A small motor turns a valve through about 80:1, and three of these gears in a row provide most of it. One design must serve all three places. Teeth are module 0.6, 20°. The motor's pinion has 17 teeth and drives the first gear at 19.5 mm centres; the gears drive each other at the same distance. The last drives a 60-tooth output gear at 23.1 mm. Each turns on a fixed, hardened 4 mm axle. Heights from the case's underside: the axles' seats are at 23 (last), 26 and 29 (first), the output gear spans 23.4 to 28.9, and the motor's pinion 33 to 38. Above each gear, a fixed face 7 mm across or larger leaves 9.6 mm over the seat. The output gear delivers 1.8 N m, and the first gear runs at about 1,600 rpm. Grease is applied once, for life. That makes 6,000 gears a year.

The centres fix the teeth: 2 x 23.1 / 0.6 - 60 = 17 on the pinion, and 2 x 19.5 / 0.6 - 17 = 48 on the wheel. The train gives (48 / 17)³ x 60 / 17 = 79.4.

With 6,000 identical pieces a year, one press tool pays. Wheel and pinion are pressed together in steel powder, since the shape steps along one axis without undercuts. They are sintered and hardened, and the pores are filled with oil for the bore.

The pinion is 6.5 mm long, to cover the whole output gear. There it carries 1,800 / 18 = 100 N, or 100 / (5.5 x 0.6 x 0.3) ≈ 100 MPa at the tooth root. The wheel sees only 100 x 5.1 / 14.4 ≈ 35 N, so 2.5 mm is thick enough. It also leaves 0.5 mm between wheels on seats 3 mm apart.

A 7 mm hub, 0.4 mm high, keeps the teeth off the face above and leaves 0.2 mm of end play. The bore is 4.05 mm. Teeth are thinned by 0.04 mm for backlash.

The part in CadQuery (millimetres):

```python
"""Compound gear, pinion down; z = 0 is the pinion's lower end, which lies on the axle's seat."""

import cadquery as cq
from math import acos, cos, degrees, pi, radians, sin, tan

MODULE = 0.6
BACKLASH = 0.08
PINION_Z = 17
WHEEL_Z = 48
WHEEL_T = 2.5
GEAR_H = 9
GEAR_HUB = 0.4
RUN_HOLE = 4.05
SPACER_D = 7


def polar(r, angle):
    return r * cos(radians(angle)), r * sin(radians(angle))


def gear_outline(teeth, z=0):
    """Involute spur teeth of 20 degrees with round roots, one tooth centred on +x."""
    pitch, pressure = MODULE * teeth / 2, radians(20)
    base = pitch * cos(pressure)
    foot, tip = max(base, pitch - MODULE), pitch + MODULE

    def half_tooth(r):
        a = acos(base / r)
        return degrees((pi * MODULE - BACKLASH) / (4 * pitch) + tan(pressure) - pressure - tan(a) + a)

    step = 360 / teeth
    outline = cq.Workplane("XY", origin=(0, 0, z)).moveTo(*polar(foot, -half_tooth(foot)))
    for k in range(teeth):
        mid = 360 * k / teeth
        rise, fall = ([polar(r, mid + side * half_tooth(r)) for r in (foot, pitch, tip)] for side in (-1, 1))
        outline = (
            outline.threePointArc(rise[1], rise[2])
            .threePointArc(polar(tip, mid), fall[2])
            .threePointArc(fall[1], fall[0])
            .threePointArc(polar(pitch - 1.25 * MODULE, mid + step / 2), polar(foot, mid + step - half_tooth(foot)))
        )
    return outline.close()


def gear_hub():
    """Keeps the wheel's teeth off the fixed face above."""
    return (
        cq.Workplane("XZ")
        .polyline([
            (0, GEAR_H),
            (SPACER_D / 2, GEAR_H),
            ((SPACER_D - 0.2) / 2, GEAR_H + GEAR_HUB),
            (0, GEAR_H + GEAR_HUB),
        ])
        .close()
        .revolve(360, (0, 0), (0, 1))
    )


result = (
    gear_outline(PINION_Z)
    .extrude(GEAR_H - WHEEL_T)
    .union(gear_outline(WHEEL_Z, GEAR_H - WHEEL_T).extrude(WHEEL_T))
    .union(gear_hub())
    .faces("<Z")
    .workplane(origin=(0, 0, 0))
    .hole(RUN_HOLE)
)
```
